A bought USB hub, 46 x 34 x 10 mm and 20 g, lies flat on the floor of a closed motor housing. It has to be held down against the pull of its cables. Low kerbs on the floor already stop it at its two short ends; nothing yet holds it sideways or upward. Two M3 screws come up through the 2.5 mm floor on a line across the hub, 10 mm off the middle of its length and 49.4 mm apart, with the hub midway between them. The servos beside it may reach 69 °C. Plugs fill both short ends of the hub, so only its middle is free. The robot takes one, which makes 100 a year.

Only the hub's middle is free, so a narrow saddle goes across it. It is 8 mm wide and 57 mm long, with a tunnel 34.4 mm wide and 10 mm high. The tunnel leaves 0.2 mm on each side, which holds the hub sideways, and its roof lies on the hub. The kerbs do the rest.

The roof is 3 mm thick. The feet are solid blocks with 4 mm holes, 7.5 mm deep, for M3 inserts. The screws come from below, so no nut has to be held inside the housing.

Beside servos at 69 °C a PLA strap could sag and let the hub loose, so this one is PETG. It is printed on its back with the feet upward, which leaves the tunnel open and needs no support.

CAD program (CadQuery, mm):

```python
"""Hub strap. A saddle over the hub, with an insert in each foot."""

import math
import cadquery as cq

FAR = 500
PLAY = 0.2
INSERT_D = 4
INSERT_HOLE_L = 7.5
STRAP_SCREWS = [(-81.5, -24.5), (-91, 24)]
HUB_W = 34
HUB_H = 10
STRAP_W = 8
STRAP_T = 3

span = math.dist(*STRAP_SCREWS)
hub = cq.Workplane("XY").box(FAR, HUB_W + 2 * PLAY, HUB_H, centered=(True, True, False))

result = (
    cq.Workplane("XY")
    .slot2D(span + STRAP_W, STRAP_W, 90)
    .extrude(HUB_H + STRAP_T)
    .cut(hub)
    .rarray(1, span, 1, 2)
    .circle(INSERT_D / 2)
    .cutBlind(INSERT_HOLE_L)
)
```
